A lathe steady rest has a horizontal slide that moves 118.5 mm, and this part guides its underside, 36 mm below the slide's axis, under up to 20 kN from the work's weight and the cut. With x measured forward from the arm's pivot and z from the middle plane, it is seated on a body face at z = 30 mm; the slide's 24 mm thick cam wing passes in the middle, the arm's 42 mm thick tail rises to 46 mm below the axis at x = -128, and the arm's 90 mm hub turns about a point 125 mm below the axis. It also closes the 60 mm wide opening between slide and hub against chips, offers a wiper a seat at x = -20, holds the hub's wiper on its front face at x = 3 with three M3 screws 73.5 mm below the axis, and takes slideway oil from an M6 tube fitting; 200 a year.

The wing's face lies 12 mm from the middle plane, so a rail 17 mm thick on the body's face passes it with 1 mm to spare. It guides the slide over 185 mm, from x = -205 to -20.

The tail forces a hollow that leaves 7.5 mm of rail and 2.6 mm of clearance. Beyond the tail's thickness the rail swells to 78 mm from the axis, which gives back stiffness. At the front a web spans the full 60 mm and closes the opening, with a hollow of 46 mm radius round the hub.

Two 12 mm dowels hold it against the side load. Even one alone would see 20,000/113 = 177 MPa. Their holes are reamed through rail and body together while the rail is soft, and the guide face is ground from them.

It is milled from 42CrMo4. Oil runs along a channel in the seat to a groove in the guide face that the slide always covers.

The part in FreeCAD (millimetres):

```python
"""Lower rail."""

from math import cos, radians, sin, sqrt, tan
import FreeCAD as App
import Part
from FreeCAD import Vector

TAP_DRILL = {3: 2.5, 4: 3.3, 5: 4.2, 6: 5, 8: 6.8, 10: 8.5}
CLEAR = {3: 3.4, 4: 4.5, 6: 6.6, 8: 9}
POCKET_R = 10.5  # corners of deep pockets
LEAD_IN = 0.5
PIVOT_Y = 125


def polar(radius, angle, about=(0, 0)):
    return (about[0] + radius * cos(radians(angle)), about[1] + radius * sin(radians(angle)))


GAP_HALF = 30
FRONT_X = 3
NOTCH_Y, SEAT_X, SEAT_Y = 64, -20, 44.5  # the 45 degree notch and the seat of the slide's wiper
EAR_R = 45
HUB_ROOM_R = EAR_R + 1
RAIL_SCREW = (-19.5, 54.5)
GUIDEWAY_Y = 62
TAIL_HALF = 21
GUIDE_Y = 36
M6_SINK_D, M6_SINK = 11, 7  # counterbores for ISO 4762 M6
RAIL_T = 17
RAIL_BACK = [(-33, GUIDEWAY_Y), (-205, GUIDEWAY_Y), (-205, GUIDE_Y)]
RAIL_SCALLOP, RAIL_SCALLOP_Z = [(-70, GUIDEWAY_Y), (-118, 43.5), (-139, 43.5), (-156, GUIDEWAY_Y)], TAIL_HALF + 0.5  # room for the arm's tail
RAIL_BELLY = [(-52, GUIDEWAY_Y), (-80, 78), (-154, 78), (-171, GUIDEWAY_Y)]  # beside the tail it makes up for that room
RAIL_TOP_ANGLE = 257
RAIL_WEB = [(-25.5, GUIDE_Y), (-25.5, 44), (-3.5, 66), (-3.5, 90)]  # the cam's nose comes up behind this wall
RAIL_FILLET = 6.5
RAIL_HOLE_Y, RAIL_SCREW_XS, RAIL_DOWEL_XS = 49, (-196, -158, -70), (-172, -46)
RAIL_DOWEL_D = 12
RAIL_FRONT_THREAD, RAIL_STRIP_THREAD, RAIL_PORT_THREAD = (13, 15), (7.6, 10), 7
GROOVE_XS, GROOVE_Z, GROOVE_W, GROOVE_DEEP = (-122, -28), 21.5, 3, 1  # the slide covers this oil groove over the whole stroke
RAIL_FEED_X, GROOVE_FEED_X, RAIL_FEED_D, CHANNEL_Y, CHANNEL_RISER = -183, -58, 2.5, 40, 10.5
STRIP_Y = 51.5
STRIP_SCREW_ZS = (-22, 0, 22)
IN = Vector(0, 0, -1)
REARWARD = Vector(-1, 0, 0)


def hole(at, way, d, depth, lead_in=0.0):
    at = Vector(*at)
    tools = [Part.makeCylinder(d / 2, depth, at, way)]
    if lead_in:
        tools.append(Part.makeCone(d / 2 + lead_in, d / 2, lead_in, at, way))
    return tools


def drill_point(at, way, d, depth, angle=118):
    """A blind hole with the cone that its drill leaves."""
    point = Part.makeCone(d / 2, 0, d / 2 / tan(radians(angle / 2)), Vector(*at) + way * depth, way)
    return hole(at, way, d, depth) + [point]


def level(points, z):
    return [Vector(x, y, z) for x, y in points]


def drilled_depth(d, thread):
    """A tap needs two pitches of hole below its thread."""
    return thread + 2 * (d - TAP_DRILL[d])


def tapped(at, way, d, thread, drilled=None):
    return hole(at, way, TAP_DRILL[d], drilled or drilled_depth(d, thread)) + hole(at, way, d, thread)


def slot(start, end, across, deep):
    """A groove along x with round ends."""
    along = Vector(GROOVE_W / 2, 0, 0)
    sides = [
        Part.LineSegment(start + across, end + across),
        Part.Arc(end + across, end + along, end - across),
        Part.LineSegment(end - across, start - across),
        Part.Arc(start - across, start - along, start + across),
    ]
    return Part.Face(Part.Wire([s.toShape() for s in sides])).extrude(deep)


def round_corners(slab, points, radius):
    """Fillet the upright edges at these points."""
    def stands_at(edge, x, y):
        return all(abs(v.X - x) < 1e-3 and abs(v.Y - y) < 1e-3 for v in edge.Vertexes)

    return slab.makeFillet(radius, [e for e in slab.Edges if any(stands_at(e, x, y) for x, y in points)])


def rail_holes(xs):
    return [(x, RAIL_HOLE_Y) for x in xs]


def strip_threads(x, *ys):
    return [(x, y, z) for y in ys for z in STRIP_SCREW_ZS]


INNER_STRIP_THREADS = strip_threads(FRONT_X, PIVOT_Y - STRIP_Y)


def rail_slab(z0, z1, middle=RAIL_BELLY):
    front = (FRONT_X, PIVOT_Y - sqrt(HUB_ROOM_R**2 - FRONT_X**2))
    top = polar(HUB_ROOM_R, RAIL_TOP_ANGLE, (0, PIVOT_Y))
    points = level([top, RAIL_BACK[0], *middle, *RAIL_BACK[1:], (SEAT_X, GUIDE_Y), (SEAT_X, SEAT_Y), (SEAT_Y - NOTCH_Y + FRONT_X, SEAT_Y), (FRONT_X, NOTCH_Y), front], z0)
    hub_room = Part.Arc(points[-1], Vector(0, PIVOT_Y - HUB_ROOM_R, z0), points[0])
    outline = Part.Wire(Part.makePolygon(points).Edges + [hub_room.toShape()])
    slab = Part.Face(outline).extrude(Vector(0, 0, z1 - z0))
    return round_corners(slab, [RAIL_BACK[0], *middle], POCKET_R)


def rail_web(z0, z1):
    points = level([*RAIL_WEB, (20, RAIL_WEB[-1][1]), (20, GUIDE_Y)], z0)
    web = Part.Face(Part.makePolygon(points + points[:1])).extrude(Vector(0, 0, z1 - z0))
    web = round_corners(web, RAIL_WEB[2:3], RAIL_FILLET)
    return web.common(rail_slab(z0, z1))


RAIL_PORT = (RAIL_FEED_X, GUIDEWAY_Y, GROOVE_Z), Vector(0, -1, 0)
CHANNEL_ENDS = [(RAIL_FEED_X, CHANNEL_Y), (GROOVE_FEED_X, CHANNEL_Y)]


def make_upper_rail():
    top = GAP_HALF - RAIL_T
    rail = rail_slab(RAIL_SCALLOP_Z, GAP_HALF)
    rail = rail.fuse(rail_slab(top, RAIL_SCALLOP_Z, RAIL_SCALLOP)).removeSplitter()
    rail = rail.fuse(rail_web(-GAP_HALF, top)).removeSplitter()

    tools = tapped((*RAIL_SCREW, GAP_HALF), IN, 8, *RAIL_FRONT_THREAD)
    for x, y in rail_holes(RAIL_SCREW_XS):
        tools += hole((x, y, top), Vector(0, 0, 1), CLEAR[6], RAIL_T)
        tools += hole((x, y, top), Vector(0, 0, 1), M6_SINK_D, M6_SINK)
    for x, y in rail_holes(RAIL_DOWEL_XS):
        tools += hole((x, y, GAP_HALF), IN, RAIL_DOWEL_D, RAIL_T, LEAD_IN)
    for at in INNER_STRIP_THREADS:
        tools += tapped(at, REARWARD, 3, *RAIL_STRIP_THREAD)
    # Oil: in at the back, up to the seat, along it past dowel and screws, and down to the groove in the guide face
    tools += tapped(*RAIL_PORT, 6, RAIL_PORT_THREAD)
    tools += hole(*RAIL_PORT, RAIL_FEED_D, GUIDEWAY_Y - CHANNEL_Y)
    for at in level(CHANNEL_ENDS, GAP_HALF):
        tools += drill_point(at, IN, GROOVE_W, CHANNEL_RISER, 140)
    tools.append(slot(*level(CHANNEL_ENDS, GAP_HALF), Vector(0, GROOVE_W / 2, 0), Vector(0, 0, -GROOVE_DEEP)))
    tools += hole((GROOVE_FEED_X, GUIDE_Y, GROOVE_Z), Vector(0, 1, 0), RAIL_FEED_D, CHANNEL_Y - GUIDE_Y)
    groove_ends = [Vector(x, GUIDE_Y, GROOVE_Z) for x in GROOVE_XS]
    tools.append(slot(*groove_ends, Vector(0, 0, GROOVE_W / 2), Vector(0, GROOVE_DEEP, 0)))

    for tool in tools:
        rail = rail.cut(tool)
    return rail.removeSplitter()


result = make_upper_rail().mirror(Vector(0, 0, 0), Vector(0, 1, 0))
Part.show(result)
```
